- Holds a 2 g wire guide in its sales box without rattle, and keeps its fine bore off hard walls.
- Box well: round, 26.4 mm across at the rim and 25.9 mm at the floor, 14 mm deep, with a 0.5 mm radius at the floor.
- Guide: 8.5 mm long. Its rim is 12.5 mm across and 2 mm long; from there a 25° flank narrows to a 6.4 mm nose.
- Packed nose down on the well's axis, with the rear face level with the well's rim. The buyer pulls it out by the rim.
- The insert must stay in the box when the guide comes out.
- Dry storage and post. 8,000 a year.

The insert has to grip two things: the well outside and a tapered guide inside. Soft foam does both by being squeezed, so it needs no glue.

The disc is cut at 27 mm, which is 0.7 to 1.1 mm larger than the well over its height. At 12 mm thick it ends 2 mm below the rim, so the guide's rim stays free for the fingers.

An 8 mm pocket takes the 6.4 mm nose freely, then grips the flank as the guide goes down. At the foam's top the guide pushes the pocket's edge out by 2.25 mm, about a quarter of the foam beside it. A cross of two slots, 17.5 by 3 mm, lets the foam part there; its ends lie 2.5 mm outside the guide's rim.

Pocket and cross go right through, so one stroke of a steel-rule die cuts the whole part from sheet.

CAD program (build123d, mm):

```python
"""Foam plug."""

from build123d import *

FOAM_D, FOAM_THICKNESS = 27, 12  # as cut; the well squeezes it
CROSS_LENGTH = 17.5
CROSS_WIDTH = 3
CROSS_CORNER = 0.5
POCKET_D = 8  # takes the nose; for packing the guide is pushed in and spreads the cross

with BuildPart() as foam:
    with BuildSketch():
        Circle(FOAM_D / 2)
        Circle(POCKET_D / 2, mode=Mode.SUBTRACT)
        for turn in (0, 90):
            RectangleRounded(CROSS_LENGTH, CROSS_WIDTH, CROSS_CORNER, rotation=turn, mode=Mode.SUBTRACT)
    extrude(amount=FOAM_THICKNESS)

result = foam.part
```
